A drone with four splayed legs lands on rubble, grass and tarmac. Design the foot; 160 a year.

Datum: the point where the leg's axis meets the ground. The leg is a carbon tube that leans 16 degrees from upright. Its last 30 mm are straight and 10 across, and its end lies 9 from the datum along the axis. A bought rubber sole, 28 across and 3 thick, touches the ground and has to be carried flat.

The worst load is 83 N upward, from somebody pressing on the arm above; a hard landing brings 64 N. The foot mustn't sink into soft soil as the bare tube would, nor work loose from the tube in wet and cold. It swings up with the leg in flight, so keep it light.

The tube arrives at 16 degrees and the sole must lie flat, so the foot is a disc with a leaning socket. That is an awkward shape to machine and a simple one to print: PA12 from powder, then painted.

The disc is 32 across, ten times the area of the tube's end, which keeps it up on soft ground. A recess of 28.6 takes the sole to half its thickness, so its edge can't be peeled off sideways.

The socket is 15 across with a bore of 10.2, which leaves walls of 2.4 and 0.1 a side for adhesive. It grips 26 mm of the tube, all within the straight part, and the tube's end stands on its floor, so landing loads push the joint together. A small cone at its mouth leads the tube in.

The disc's top is plain, and the full 3 lies over the sole, for the sake of rubble. A stone under the rim, 15 from the middle, bends the disc where it meets the socket, up to 9 further in: 83 N x 9 mm = 747 N mm, on a section 30 wide and 3 thick, gives about 17 MPa, and printed PA12 breaks at about 48. Eight shallow grooves across the top, 1.5 wide and 1.5 deep, would save 0.4 g but leave the disc too weak. It would bend along the groove beside the socket, 7 in from the stone: 83 N x 7 mm = 581 N mm, on a section 28 wide and 1.5 thick, gives about 56 MPa.

The part in OpenSCAD (millimetres):

```openscad
// Foot.

$fn = 96;

ARM_Z = 430;
LEG_DROP = 34;
LEG_SPLAY = 16;
TRUNNION_L = 11;
LEG_TIP_D = 10;
LEG_L = 390;
LEG_COLLAR = 2;
FOOT_D = 32;
FOOT_Z = [1.5, 6];
FOOT_SOCKET_D = 15;
FOOT_SOCKET_L = 35;
SOLE_D = 28;
SOLE_T = 3;
LEG_REACH = (ARM_Z - LEG_DROP) / cos(LEG_SPLAY);  // pivot to floor

tip = LEG_REACH - TRUNNION_L - LEG_COLLAR - LEG_L;
eps = 0.01;

// Upright disc from z[0] to z[1], its top edge rounded by r.
module rounded_disc(d, z, r) {
    rotate_extrude()
        polygon(concat(
            [[0, z[0]], [d / 2, z[0]]],
            [for (a = [0:5:90]) [d / 2 - r + r * cos(a), z[1] - r + r * sin(a)]],
            [[0, z[1]]]
        ));
}

difference() {
    union() {
        rounded_disc(FOOT_D, FOOT_Z, 1);  // plain on top: it needs its full thickness when a stone lies under the rim
        rotate([0, -LEG_SPLAY, 0])
            cylinder(d = FOOT_SOCKET_D, h = FOOT_SOCKET_L);
    }
    rotate([0, -LEG_SPLAY, 0]) {
        translate([0, 0, tip])
            cylinder(r = LEG_TIP_D / 2 + 0.1, h = FOOT_SOCKET_L);
        translate([0, 0, FOOT_SOCKET_L - 0.6])
            cylinder(r1 = LEG_TIP_D / 2 + 0.1, r2 = LEG_TIP_D / 2 + 0.7 + eps, h = 0.6 + eps);
    }
    // recess for the sole
    translate([0, 0, -FOOT_SOCKET_D])
        cylinder(d = SOLE_D + 0.6, h = FOOT_SOCKET_D + SOLE_T);
}
```
